Design the piece that joins a clockwise propeller to its steel shaft on a toy quadcopter. Heights are from the floor, in mm.

- Shaft: journal 1.46 up to z 33.9, then a seat of 1.25, whose knurl rises to 1.37 at most, to its end at z 37.8. The piece is pressed on from above, and nobody gauges its height.
- Upper bush: top face at z 32.7. Leave 0.2 of float.
- Propeller: its underside rests at z 35.4. Its socket narrows upward by 0.8° a side and ends at z 43.6, where it is 3.7 across with one flat 1.5 from the axis.
- A 1.4 × 5 tapping screw, head seated at z 44.7, holds the propeller down. It should carry no torque, and owners will undo it.
- The counter-clockwise propeller's socket is 4.1 across with two flats 1.45 from the axis. It must not go on.
- Torque up to 6 mN·m.
- Two per craft, 200,000 a year.

The height has to set itself, so the bore is blind: the piece is pressed down until the shaft's end meets the floor at z 37.8. Its lower face then stands at z 32.9, 0.2 mm above the bush.

The bore is 1.19 mm on the 1.25 mm seat, and the knurl's crests bite in by up to 0.09 mm a side. Its mouth is widened to 1.5 mm and takes the end of the journal, so the thin part of the shaft isn't bent when the propeller strikes something.

Above the shoulder at z 35.4 stands a spigot with the socket's draft, 3.6 mm across at its tip, with one flat 1.45 mm from the axis. The flat drives the propeller and leaves the screw free of torque. In the other hand's socket the round side, 1.8 mm from the axis, fouls the second flat by 0.35 mm once the propeller is home, but by only 0.12 mm at the mouth, which the draft widens by 0.23 mm; a test must show that this is enough.

A 1.1 mm pilot for the screw ends at z 39.1, which leaves 1.3 mm of solid plastic over the shaft. Moulded acetal is tough enough for the press fit and for a screw that is driven again and again.

The model, in CadQuery:

```python
"""Rotor hub."""

import math
import cadquery as cq

DRAFT = 0.8  # degrees
GRIP = 0.06
SMALL_PILOT = 1.1
SMALL_SCREW_L = 5
TOWER_TOP = 32.6
BUSH_BORE = 1.5
BUSH_PROUD = 0.1
END_FLOAT = 0.2
SHAFT_TOP = 37.8
HUB_SEAT_D = 1.25
HUB_SEAT_Z = 34.1
HUB_D, HUB_SHOULDER_Z, SPIGOT_TOP = 5.2, 35.4, 43.6
SPIGOTS = {-1: (3.6, 1.45, 1), 1: (4, 1.4, 2)}  # for each hand: diameter, axis to flat, flats. Neither takes the other hand's propeller
PROP_SEAT_Z = 44.7


def lean(height):
    """What a drafted face moves in over that height."""
    return abs(height) * math.tan(math.radians(DRAFT))


def turned(points):
    """A solid turned about the Z axis from a profile of (radius, height) points."""
    return cq.Workplane("XZ").polyline(points).close().revolve(360, (0, 0), (0, 1))


def post(d, root, tip):
    """A drafted round post of diameter d at its tip."""
    return turned([(0, root), (d / 2 + lean(tip - root), root), (d / 2, tip), (0, tip)])


def spigot(hand, root, tip):
    """The flatted spigot that drives the propeller."""
    d, flat, flats = SPIGOTS[hand]
    back = flat if flats == 2 else d
    draft = lean(tip - root)
    block = (
        cq.Workplane("YZ")
        .polyline([(-back - draft, root), (flat + draft, root), (flat, tip), (-back, tip)])
        .close()
        .extrude(d, both=True)
    )
    return post(d, root, tip).intersect(block)


hand = -1

bottom = TOWER_TOP + BUSH_PROUD + END_FLOAT
seat = HUB_SEAT_Z - 0.15
bush_r = BUSH_BORE / 2
seat_r = (HUB_SEAT_D - GRIP) / 2

shaft_bore = turned([
    (0, bottom),
    (bush_r + 0.2, bottom),
    (bush_r, bottom + 0.2),
    (bush_r, seat),
    (seat_r, seat + bush_r - seat_r),
    (seat_r, SHAFT_TOP),
    (0, SHAFT_TOP),
])

result = (
    post(HUB_D - 0.4, HUB_SHOULDER_Z, bottom)
    .union(spigot(hand, HUB_SHOULDER_Z, SPIGOT_TOP))
    .faces(">Z").edges().chamfer(0.2)
    .cut(shaft_bore)
    .faces(">Z").workplane(origin=(0, 0, SPIGOT_TOP))
    .hole(SMALL_PILOT, SPIGOT_TOP - (PROP_SEAT_Z - SMALL_SCREW_L - 0.6))
)
```
